Close the top of a tape robot's cage and tie its two columns to the rear wall. Datum: turning axis x = y = 0, column tops z = 0.

Each column has a 2.5 mm peg, 1 high, at x = ±68.2, y = -25.5, and takes 2.9 mm screws at x = ±68.2, y = -15 and 9. The rear wall is 1 mm steel, outer face at y = 94 between x = ±35, then bent forward by 28° each side. It has a screw hole at x = 10 and another 7.5 mm along the left bent face, both at z = -7, for M3 screws from outside.

A small plastic stop hangs from a 2.9 mm screw at (-56, 67). The tray's shoes end their lift against the underside at x = ±62, y = -2, with 31 N in all.

Everything turns, so stay within radius 101; the library's lid is at z = 6. Service staff will reach in at the front. 2,000 a year.

The shoes strike close beside the column screws, 15.5 N a side, so 1 mm galvanised sheet is stiff enough. The plate is laser-cut and bent, since 2,000 a year wouldn't repay a press tool of this size.

Holes of 2.6 mm over the columns' pegs place it; the screw holes are 3.4, so the screws only clamp. At the rear a flange runs 12 mm down inside the wall, and a narrow tab does the same behind the left bent face. Each has a 4.2 mm hole for an M3 clinch nut, so the screws go in from outside with nothing to hold behind.

The front edge, 75 wide at y = -58, is hemmed. That stiffens the unsupported front, and leaves no sharp edge there for a hand. The hem tops out at z = 3.6, 2.4 under the lid. Most other cut edges are broken by 0.2. There are four small slots near the corners, a 2.5 mm hole midway along each side at (±56.5, 1.5), and a 2 mm hole by the rear flange at (26, 87).

The model, in FreeCAD:

```python
"""Top plate. The column tops, the brief's z = 0, lie at z = ROOF_Z here."""

import FreeCAD as App
import Part
from FreeCAD import Vector
from math import cos, radians, sin, tan

EDGE_BREAK = 0.2
SHEET = 1
BEND_R = 1
CLEAR_L = 3.4
CLINCH_D = 4.2
ROOF_Z = 346


def toward(at, length, angle):
    return at[0] + length * cos(radians(angle)), at[1] + length * sin(radians(angle))


PEG_D = 2.5
CAGE_X = 74
REAR_Y = 94
REAR_FLAT = 35
FACET = 25.5
FACET_ANGLES = (28, 48)
FACET_CUT = (33, 60)
LEFT_HIGH_FROM = 16
END_SCREW_X = 68.2
END_SCREW_Y = (-15, 9)
COLUMN_SCREWS = [(side * END_SCREW_X, y) for side in (-1, 1) for y in END_SCREW_Y]
CAP_PEG = (END_SCREW_X, -25.5)
VENT_D = 2
ROOF_FRONT, ROOF_NOSE, ROOF_SHOULDER, HEM_L, FLANGE_Z = -58, 37.5, -31, 7, 334
ROOF_SCREW, FACET_SCREW, FACET_TAB, FLANGE_HOLE = (10, 339), (7.5, 339), (2, 14), (26, 87)
ROOF_SLOTS, ROOF_SLOT, ROOF_HOLE = [(49, -36, 45), (52, 55, -45)], (8, 2), (56.5, 1.5)
STOP_SCREW = (-56, 67)


def both(points):
    """Half an outline, followed by its mirror image about the y axis."""
    return [*points, *((-x, y) for x, y in reversed(points))]


def line(a, b):
    return Part.LineSegment(a, b).toShape()


def arc(a, b, c):
    return Part.Arc(a, b, c).toShape()


def discs(d, *centres):
    """Drills for round holes through the roof."""
    return [Part.makeCylinder(d / 2, SHEET, Vector(x, y, ROOF_Z)) for x, y in centres]


def lip(x0, x1, screw):
    """A flange bent down from the roof, with a hole for a clinch nut. The outside of the wall is at y = 0."""
    def at(y, z):
        return Vector(x0, y, z)

    outer, inner = -SHEET, -2 * SHEET
    bend_y, bend_z = inner - BEND_R, ROOF_Z - BEND_R
    r_out, c45 = BEND_R + SHEET, cos(radians(45))
    profile = Part.Wire([
        line(at(bend_y - 1, ROOF_Z), at(bend_y, ROOF_Z)),
        arc(at(bend_y, ROOF_Z), at(bend_y + BEND_R * c45, bend_z + BEND_R * c45), at(inner, bend_z)),
        line(at(inner, bend_z), at(inner, FLANGE_Z)),
        line(at(inner, FLANGE_Z), at(outer, FLANGE_Z)),
        line(at(outer, FLANGE_Z), at(outer, bend_z)),
        arc(at(outer, bend_z), at(bend_y + r_out * c45, bend_z + r_out * c45), at(bend_y, ROOF_Z + SHEET)),
        line(at(bend_y, ROOF_Z + SHEET), at(bend_y - 1, ROOF_Z + SHEET)),
        line(at(bend_y - 1, ROOF_Z + SHEET), at(bend_y - 1, ROOF_Z)),
    ])
    body = Part.Face(profile).extrude(Vector(x1 - x0, 0, 0))
    return body.cut(Part.makeCylinder(CLINCH_D / 2, SHEET, Vector(screw[0], inner, screw[1]), Vector(0, 1, 0)))


def break_edges(part, shielded=lambda middle: False):
    """A sheet that is too large to tumble is brushed on both sides, which breaks its cut edges. The holes for clinch nuts stay square."""
    faces = [(face, face.Edges) for face in part.Faces]
    cut = []
    for edge in part.Edges:
        if edge.Length < 3 * SHEET + 0.01:
            continue
        if edge.isClosed() and abs(2 * edge.Curve.Radius - CLINCH_D) < 0.01:
            continue
        middle = edge.valueAt((edge.FirstParameter + edge.LastParameter) / 2)
        if shielded(middle):
            continue
        normals = [face.normalAt(*face.Surface.parameter(middle))
                   for face, edges in faces if any(edge.isSame(e) for e in edges)]
        # bend lines, where the faces run on smoothly, are no cut edges
        if abs(normals[0].dot(normals[-1])) < 0.5:
            cut.append(edge)
    return part.makeChamfer(EDGE_BREAK, cut)


CREASE_1 = (REAR_FLAT, REAR_Y)
CREASE_2 = toward(CREASE_1, FACET, -FACET_ANGLES[0])
CREASE_3 = (CAGE_X, CREASE_2[1] - (CAGE_X - CREASE_2[0]) * tan(radians(FACET_ANGLES[1])))

brushed = True

top = ROOF_Z + SHEET
hem_r, hem_y, bend_y = 0.8, ROOF_FRONT + 0.8 + SHEET, REAR_Y - 2 * SHEET - BEND_R
tail = toward(CREASE_2, (bend_y - CREASE_2[1]) / sin(radians(FACET_ANGLES[0])), 180 - FACET_ANGLES[0])
points = both([(ROOF_NOSE, hem_y), (ROOF_NOSE, hem_y + 1), (CAGE_X, ROOF_SHOULDER), CREASE_3, CREASE_2, tail])
outline = Part.makePolygon([Vector(x, y, ROOF_Z) for x, y in points + points[:1]])
roof = Part.Face(outline).extrude(Vector(0, 0, SHEET))


# hem along the front edge
def hem_at(y, z):
    return Vector(-ROOF_NOSE, hem_y + y, top + z)


hem_top = 2 * hem_r + SHEET
hem = Part.Face(Part.Wire([
    arc(hem_at(0, -SHEET), hem_at(-hem_r - SHEET, hem_r), hem_at(0, hem_top)),
    line(hem_at(0, hem_top), hem_at(HEM_L, hem_top)),
    line(hem_at(HEM_L, hem_top), hem_at(HEM_L, 2 * hem_r)),
    line(hem_at(HEM_L, 2 * hem_r), hem_at(0, 2 * hem_r)),
    arc(hem_at(0, 2 * hem_r), hem_at(-hem_r, hem_r), hem_at(0, 0)),
    line(hem_at(0, 0), hem_at(0, -SHEET)),
])).extrude(Vector(2 * ROOF_NOSE, 0, 0))

# flange down the inside of the rear wall
flange = lip(-FACET_CUT[0], FACET_CUT[0], ROOF_SCREW).translated(Vector(0, REAR_Y, 0))

# and a tab down the inside of the left facet
facet = App.Placement(Vector(-CREASE_1[0], CREASE_1[1], 0), App.Rotation(Vector(0, 0, 1), FACET_ANGLES[0])).toMatrix()
root = -2 * SHEET - BEND_R
notch = Part.makeBox(LEFT_HIGH_FROM, SHEET - root, SHEET, Vector(-LEFT_HIGH_FROM, root, ROOF_Z))
roof = roof.cut(notch.transformed(facet))
tab = lip(-FACET_TAB[1], -FACET_TAB[0], (-FACET_SCREW[0], FACET_SCREW[1])).transformed(facet)

plate = roof.fuse([hem, flange, tab]).removeSplitter()

holes = discs(CLEAR_L, STOP_SCREW, *COLUMN_SCREWS) + discs(PEG_D + 0.1, *both([CAP_PEG]))
holes += discs(PEG_D, *both([ROOF_HOLE])) + discs(VENT_D, FLANGE_HOLE)
for side in (-1, 1):
    for x, y, angle in ROOF_SLOTS:
        slot = Part.makeBox(ROOF_SLOT[0], ROOF_SLOT[1], SHEET, Vector(-ROOF_SLOT[0] / 2, -ROOF_SLOT[1] / 2, 0))
        place = App.Placement(Vector(side * x, y, ROOF_Z), App.Rotation(Vector(0, 0, 1), side * angle))
        holes.append(slot.transformed(place.toMatrix()))
plate = plate.cut(holes).Solids[0]

if brushed:
    plate = break_edges(plate, shielded=lambda middle: abs(middle.y - bend_y) < 0.01)

result = plate
Part.show(result)
```
